- Body of a vision sensor, open at the bottom. Datum: middle of the seam with the hood below, z up.
- Hood: M2.5 screws at (±30, ±21), reaching 6 mm in; it centres on a 1 mm step.
- Camera, inserted from below: a 3 mm plate, 59.8 x 41.8 with cut corners, from z = -1, with M2.5 screws at (±24.25, ±16.25). Above it a 41 x 40 board ends at z = 43.7; its 4 mm thermal pad wants 3.2 mm. A flat cable, 20 ways at 0.5 mm, rises to this board at x = 22.9, beyond its edge.
- Bracket arm: M5 screws at x = ±27, z = 41, on either side, reaching 12.6 mm in.
- Film: 0.5 mm thick, glued into each side, partly under the arm; x = -30.8 to 31.1, z = 9.1 to 34.4, its front edge slanting at 45° and its corners rounded to 0.8 mm.
- Connectors on the -x end: M10 x 0.75 at y = -10, z = 10.5; M16 x 1.5 at y = 8.5, z = 27.5. Threads are 7 mm long, sealed on the face.
- Light pipe: 4.94 mm, upright through the roof at x = -12.3.
- Loads: 100 N sideways at z = 20.5; 20 N cable pull. Hosed down.
- 200 a year.

A tall stack has to go in from below, past screws in every corner. The body, 68 x 50 mm at the seam, is milled from aluminium 6061-T6 and painted. At 200 a year a casting tool wouldn't pay, and the metal carries off the board's heat.

The inside is two crossed pockets. A 43 x 42 well passes the board and ends at z = 46.9, which leaves the pad its 3.2 mm. A 60 x 26 bay gives the leads room and stops at z = 36, below the M5 holes. Between them a solid block stays in each corner for the plate's screws. The mouth's corners are cut off, which leaves metal for the hood's screws.

Both sides have the same M5 holes, so the arm can stand on either. They start in hexagonal pockets 4 mm deep, which leaves the screws about 8 mm of thread.

Round bosses, 7.5 and 8.5 mm long, lengthen the connector threads and give their seals a flat face. The arched roof and leaning back are styling.

The part in build123d (millimetres):

```python
"""Sensor housing."""

import math
from build123d import *

M25 = 2.5
M5 = 5
BOARD_T = 1.6
BOARD_TAP = 7
LEAD_IN = 0.3  # the chamfer on both edges of the step's end face
SENSOR_Z = 57.5
SENSOR_L, SENSOR_W = 68, 50
EAVES, CROWN, EAVES_R, BACK_TOP_X = 46.5, 52.5, 0.8, 33.2
BACK_OUT, BACK_Z, BACK_RISE = 3.5, 5, 1.5
MOUNT_PITCH, MOUNT_Z, HEX_AF, HEX_DEPTH = 54, 41, 8.3, 4
HEX_R = 1  # the cutter's corner
MOUNT_TAP = 12
GROOVES, GROOVE_PITCH, GROOVE_Z, GROOVE_TOP, GROOVE_DEPTH = 3, 4.8, 19.5, 49, 0.4
PANEL_X = (-32.2, 31.2)
PANEL_Z = (9, 34.5)
PANEL_R = 0.8
PANEL_SINK = 0.6  # the bracket bears on metal, clear of the film
PIPE_X = -12.3
PIPE_D = 5
NET_AT, NET_BOSS_D, NET_BOSS_L = (8.5, 27.5), 21.5, 8.5
POWER_AT, POWER_BOSS_D, POWER_BOSS_L = (-10, 10.5), 15.5, 7.5
BOSS_FILLET = 0.76
SENSOR_WALL, SPIGOT_H, SPIGOT_R, HOOD_LIP, MOUTH_CORNER, MOUTH_R = 4, 1, 3.3, 1.5, 6.5, 3.5
WELL_L, BAY_W, BAY_Z, WELL_R, BLOCK_R = 43, 26, 36, 6.5, 1
NICHE_X, NICHE_D = 19.5, 14  # room for the flat cable's stiff end and its bend
PORT_D, PORT_END = 8, -24  # the way for the leads
BIG_PORT, SMALL_PORT, PORT_EDGE = 18.5, 12, 0.2  # deep enough for 8 or more of full thread behind a tap's lead of three pitches
HOOD_SCREW_PITCH = (60, 42)
HOOD_TAP = 8.5
PLATE_T = 3
PLATE_PLAY = 0.1
PLATE_SCREW_PITCH = (48.5, 32.5)
TOWER_H = 11.5
STANDOFF_L = 30
CPU_PAD_GAP = 3.2
SMALL_TAIL = 10
BIG_TAIL = 16
PLATE_Z = SENSOR_Z - SPIGOT_H
IMAGER_Z = PLATE_Z + TOWER_H
CPU_Z = IMAGER_Z + BOARD_T + STANDOFF_L + BOARD_T
CEILING = CPU_Z + CPU_PAD_GAP - SENSOR_Z
UP = (Align.CENTER, Align.CENTER, Align.MIN)
OUT = Rotation(0, -90, 0)


def corners(pitch, x=0):
    return [(x + i * pitch[0] / 2, j * pitch[1] / 2) for i, j in ((-1, -1), (1, -1), (1, 1), (-1, 1))]


HOOD_SCREWS = corners(HOOD_SCREW_PITCH)
PLATE_SCREWS = corners(PLATE_SCREW_PITCH)
MOUNT_HOLES = [(side * MOUNT_PITCH / 2, MOUNT_Z) for side in (-1, 1)]
ARCH_X = (BACK_TOP_X - SENSOR_L / 2) / 2
GROOVE_STARTS = [(-SENSOR_L / 2, GROOVE_Z - k * GROOVE_PITCH) for k in range(GROOVES)]
GROOVE_ENDS = [(x + GROOVE_TOP - z, GROOVE_TOP) for x, z in GROOVE_STARTS]


def housing_side():
    """The arched body, seen along y."""
    end = SENSOR_L / 2
    with BuildSketch() as side:
        with BuildLine():
            Polyline((-end, EAVES), (-end, 0), (end, 0), (end, BACK_Z), (end + BACK_OUT, BACK_Z + BACK_RISE), (BACK_TOP_X, EAVES))
            ThreePointArc((BACK_TOP_X, EAVES), (ARCH_X, CROWN), (-end, EAVES))
        make_face()
        fillet([v for v in side.vertices() if abs(v.Y - EAVES) < 0.01], EAVES_R)
    return side.sketch


def spigot_plan(grow=0):
    with BuildSketch() as plan:
        RectangleRounded(SENSOR_L - 2 * (HOOD_LIP - grow), SENSOR_W - 2 * (HOOD_LIP - grow), SPIGOT_R + grow)
    return plan.sketch


def mouth_plan(grow=0):
    """The opening of housing and hood; its cut corners leave metal for the hood's screws."""
    with BuildSketch() as plan:
        Rectangle(SENSOR_L - 2 * (SENSOR_WALL - grow), SENSOR_W - 2 * (SENSOR_WALL - grow))
        chamfer(plan.vertices(), MOUTH_CORNER + grow * (2 - math.sqrt(2)))
        fillet(plan.vertices(), MOUTH_R + grow)
    return plan.sketch


def well_plan():
    with BuildSketch() as plan:
        RectangleRounded(WELL_L, SENSOR_W - 2 * SENSOR_WALL, WELL_R)
        with Locations((NICHE_X, 0)):
            Circle(NICHE_D / 2)
        fillet([v for v in plan.vertices() if abs(v.X - WELL_L / 2) < 0.01 and abs(v.Y) < NICHE_D / 2], BLOCK_R)
    return plan.sketch


def bay_plan():
    """The well and a longer pocket across it, which leave a block in each corner for the screws."""
    with BuildSketch() as plan:
        add(well_plan())
        RectangleRounded(SENSOR_L - 2 * SENSOR_WALL, BAY_W, WELL_R)
        fillet([v for v in plan.vertices() if abs(abs(v.X) - WELL_L / 2) + abs(abs(v.Y) - BAY_W / 2) < 0.01], BLOCK_R)
    return plan.sketch


def panel_plan(play=0):
    (left, right), (low, high) = PANEL_X, PANEL_Z
    with BuildSketch() as plan:
        Polygon((left, low), (right, low), (right, high), (left + high - low, high), align=None)
        if play:
            offset(amount=-play, kind=Kind.INTERSECTION)
        fillet(plan.vertices(), PANEL_R)
    return plan.sketch


def nut_pockets():
    with BuildSketch() as plan:
        with Locations(*MOUNT_HOLES):
            RegularPolygon(HEX_AF / 2, 6, major_radius=False, rotation=30)
        fillet(plan.vertices(), HEX_R)
    return plan.sketch


front = Plane.YZ.offset(-SENSOR_L / 2)
ports = ((NET_AT, NET_BOSS_D, NET_BOSS_L, BIG_TAIL, BIG_PORT), (POWER_AT, POWER_BOSS_D, POWER_BOSS_L, SMALL_TAIL, SMALL_PORT))
with BuildPart() as housing:
    extrude(Plane.XZ * housing_side(), SENSOR_W / 2, both=True)
    for at, boss, length, _, _ in ports:
        with BuildSketch(front):
            with Locations(at):
                Circle(boss / 2)
        extrude(amount=-length)
    fillet([e for e in housing.edges().filter_by(GeomType.CIRCLE) if abs(e.arc_center.X + SENSOR_L / 2) < 0.01], BOSS_FILLET)
    extrude(spigot_plan(-PLATE_PLAY), -SPIGOT_H)
    mouth = Plane.XY.offset(-SPIGOT_H)
    extrude(mouth * mouth_plan(), PLATE_T, mode=Mode.SUBTRACT)
    chamfer(housing.faces().sort_by(Axis.Z)[0].edges(), LEAD_IN)
    extrude(bay_plan(), BAY_Z, mode=Mode.SUBTRACT)
    extrude(well_plan(), CEILING, mode=Mode.SUBTRACT)
    for at, _, length, thread, depth in ports:
        with Locations(Location((-SENSOR_L / 2 - length, *at)) * OUT):
            CounterSinkHole(thread / 2, thread / 2 + PORT_EDGE, depth, counter_sink_angle=90)
    with BuildSketch(front):
        with Locations(POWER_AT):
            Circle(PORT_D / 2)
    extrude(amount=SENSOR_L / 2 + PORT_END, mode=Mode.SUBTRACT)
    for side in (-1, 1):  # both sides are alike, so the bracket may stand on either
        wall, inward = Plane.XZ.offset(-side * SENSOR_W / 2), (0, -side, 0)
        extrude(wall * panel_plan(), PANEL_SINK, dir=inward, mode=Mode.SUBTRACT)
        extrude(wall * nut_pockets(), HEX_DEPTH, dir=inward, mode=Mode.SUBTRACT)
        with BuildSketch(wall):
            with Locations(*MOUNT_HOLES):
                Circle(M5 / 2)
        extrude(amount=HEX_DEPTH + MOUNT_TAP, dir=inward, mode=Mode.SUBTRACT)
        for (x0, z0), (x1, z1) in zip(GROOVE_STARTS, GROOVE_ENDS):
            with BuildSketch(Plane((x1, side * SENSOR_W / 2, z1), x_dir=(0, 1, 0), z_dir=(-1, 0, -1))):
                RegularPolygon(GROOVE_DEPTH, 4)
            extrude(amount=math.hypot(x1 - x0, z1 - z0) + 1, mode=Mode.SUBTRACT)
    for spots, z, depth in ((HOOD_SCREWS, -SPIGOT_H, HOOD_TAP), (PLATE_SCREWS, PLATE_T - SPIGOT_H, BOARD_TAP + 0.5)):
        with Locations(*[(x, y, z) for x, y in spots]):
            Cylinder(M25 / 2, depth, align=UP, mode=Mode.SUBTRACT)
    with Locations((PIPE_X, 0, CEILING)):
        Cylinder(PIPE_D / 2, CROWN, align=UP, mode=Mode.SUBTRACT)

result = housing.part
```
